Three Hall sensors tell a motor's drive where the rotor stands, and they must keep their places round a turning ring magnet. The magnet is 18 mm across, has eight poles on its rim, and lies from 1.4 to 6.4 mm above a 1.6 mm thick circuit board. The sensors are 4.1 wide, 1.5 thick and 3.1 high, with three 0.4 mm legs at 1.27 mm pitch that go down into the board. They belong at radius 11.8, at 30, 90 and 150 degrees, level with the magnet's middle. The board has two 1.6 mm holes at the same radius, at 60 and 120 degrees. Nothing may come nearer to the axis than 9.5 mm, or stand more than 7 mm above the board. It is warm there, and the motor vibrates. 20,000 a year.

Sensors standing on their legs alone would bend out of place, and every degree round this magnet is four electrical degrees. One moulding therefore holds all three. PA6-GF30 keeps its shape in the warmth.

Each sensor stands in a tower with a pocket open at the top, where it drops in and is glued. The pocket's floor is 2.4 mm above the board, which puts the sensor's middle at 3.95 mm, level with the magnet's at 3.9. A slot below lets the legs through.

At the mouth, the pockets have 0.15 mm of play on each side. At 11.8 mm radius that is 0.7 degrees, or 2.9 electrical, which I accept for easy fitting. Walls of 0.9 mm leave about 0.9 mm between tower and magnet.

A curved strip 1.2 mm thick ties the towers together. Two tapered pegs under it fit the board's holes and set the angle. All faces draw along one direction, so the die needs no slides.

CAD program (build123d, mm):

```python
"""Sensor holder."""

import math
from build123d import *

MOULD_DRAFT = 1
BOARD_T = 1.6
HALL_R, HALL_ANGLES = 11.8, (30, 90, 150)  # A, B, C: on 8 poles each is 120 electrical degrees behind the last
HALL_W = 4.1
HALL_T = 1.5
HALL_H = 3.1
HALL_LIFT = 2.4
HALL_PITCH = 1.27
HOLDER_WALL, HOLDER_BASE, HOLDER_PLAY = 0.9, 1.2, 0.3
HOLDER_PEGS = (60, 120)
HOLDER_PEG_D = 1.5
DOWN = (Align.CENTER, Align.CENTER, Align.MAX)


def polar(radius, angle):
    return radius * math.cos(math.radians(angle)), radius * math.sin(math.radians(angle))


def uprights(part):
    """The faces of a fresh extrusion that lie along the axis."""
    return [face for face in part.faces() if abs(face.normal_at().Z) < 0.001]


height, pocket_t, pocket_w = HALL_LIFT + HALL_H, HALL_T + HOLDER_PLAY, HALL_W + HOLDER_PLAY
towers = [Location((*polar(HALL_R, angle), 0), (0, 0, angle)) for angle in HALL_ANGLES]
with BuildPart() as holder:
    with BuildSketch():  # a curved strip ties the three towers
        with BuildLine(mode=Mode.PRIVATE):
            middle = CenterArc((0, 0), HALL_R, HALL_ANGLES[0], HALL_ANGLES[-1] - HALL_ANGLES[0])
        SlotArc(middle, pocket_t + HOLDER_WALL)
    extrude(amount=HOLDER_BASE)
    with BuildPart(mode=Mode.PRIVATE) as tower:
        with BuildSketch():
            RectangleRounded(pocket_t + 2 * HOLDER_WALL, pocket_w + 2 * HOLDER_WALL, 0.6)
        extrude(amount=height)
        draft(uprights(tower), Plane.XY.offset(height), MOULD_DRAFT)
    with Locations(*towers):
        add(tower.part)
    with BuildSketch(Plane.XY.offset(height)):  # each sensor stands on its pocket's floor
        with Locations(*towers):
            Rectangle(pocket_t, pocket_w)
    extrude(amount=-HALL_H, taper=MOULD_DRAFT, mode=Mode.SUBTRACT)
    with BuildSketch(Plane.XY.offset(HALL_LIFT)):  # slots for the legs
        with Locations(*towers):
            Rectangle(1.2, 2 * HALL_PITCH + 1)
    extrude(amount=-HALL_LIFT, taper=MOULD_DRAFT, mode=Mode.SUBTRACT)
    with Locations(*[polar(HALL_R, angle) for angle in HOLDER_PEGS]):
        Cone(HOLDER_PEG_D / 2 - 0.1, HOLDER_PEG_D / 2, BOARD_T, align=DOWN)

result = holder.part
```
